An emergency stop in the side of a robot's head should sit back from the skin, where passing goods cannot catch it, yet still be hit with the palm. Design the recess that holds it behind the 2 mm sheet. The switch mounts in a 22.3 mm hole in a panel of up to 6 mm; its mushroom is 30 mm across and stands 39 mm above the panel, and its contacts reach 47 mm behind the panel's front. The skin has an opening of 60 x 62 mm and two holes for M3 screws, 40 mm above and below its middle. There is room for 80 mm behind the skin. Below the head, the robot's body stands at least 130 mm further out than this skin. Dry indoor air, hand blows, 200 robots a year.

A deep box with one hole, 200 times a year, does not pay for a mould, so it is printed in ABS, standing on its floor, and the open mouth needs no supports. The ABS is yellow, because the recess is the background behind the mushroom, and ISO 13850 asks for yellow there; grey would miss that. The colour goes right through, so the box needs no paint and stays yellow where it is scratched.

Depth is the main choice. At 26 mm from the skin's back to the floor, the mushroom stands 39 - 26 - 2 = 11 mm out of the skin, high enough for a flat hand. Goods sliding along the skin would still catch it, but the robot's body keeps them off: only a load that overhangs the body by 130 - 11 = 119 mm or more can reach the mushroom. The contacts then end 73 mm behind the skin, within the 80 allowed. The inside matches the skin's opening, 60 x 62 mm, which leaves 15 mm round the mushroom for fingers to pull or turn it free.

Walls and floor are 4 mm; the floor takes the blow and is within the switch's clamping range. Above and below, 20 mm wide ears run the full depth, so they print straight up and stiffen the box. Each has a 4 mm hole, 8 mm deep, for a melted-in M3 insert, since a screw cut straight into printed ABS would not survive repeated removal.

CAD program (FreeCAD, mm):

```python
"""Stop pocket, about the middle of its mouth, which lies on the skin's back at Z = 0; Z points out of the robot and Y upward."""

import FreeCAD as App
import Part
from FreeCAD import Vector

DOWN = Vector(0, 0, -1)
SIDES = (1, -1)
PANEL_T = 4
BUTTON_HOLE = 22.3
STOP_POCKET = (60, 62, 26)
POCKET_WALL, POCKET_FLANGE, POCKET_SCREW = PANEL_T, 8, 9


def rounded_block(width, height, depth, radius):
    """A block from Z = 0 down, with its upright edges rounded."""
    block = Part.makeBox(width, height, depth, Vector(-width / 2, -height / 2, -depth))
    upright = [e for e in block.Edges if e.BoundBox.ZLength > depth / 2]
    return block.makeFillet(radius, upright)


def drill(part, spots, way, d, depth):
    """Flat-ended holes in part, from spots along way."""
    return part.cut([Part.makeCylinder(d / 2, depth, Vector(*spot), way) for spot in spots])


def pocket_screws(size):
    """The two screws of a pocket, from its middle."""
    return [(0, s * (size[1] / 2 + POCKET_SCREW)) for s in SIDES]


def pocket_body(size):
    """The full body of a pocket, with the ears of its two screws."""
    width, height, depth = size
    body = rounded_block(width + 2 * POCKET_WALL, height + 2 * POCKET_WALL, depth + POCKET_WALL, 3 + POCKET_WALL)
    ears = rounded_block(20, height + 2 * POCKET_SCREW + 12, depth + POCKET_WALL, 5)
    return body.fuse(ears).removeSplitter()


size = STOP_POCKET
holes = [((0, 0), BUTTON_HOLE)]

width, height, depth = size
cup = pocket_body(size)
cup = cup.cut(rounded_block(width, height, depth, 3))
cup = drill(cup, [(x, y, 0) for x, y in pocket_screws(size)], DOWN, 4, POCKET_FLANGE)
for (x, y), d in holes:
    cup = drill(cup, [(x, y, -depth)], DOWN, d, POCKET_WALL)

result = cup  # printed in yellow ABS, as the background of an emergency stop
Part.show(result)
```
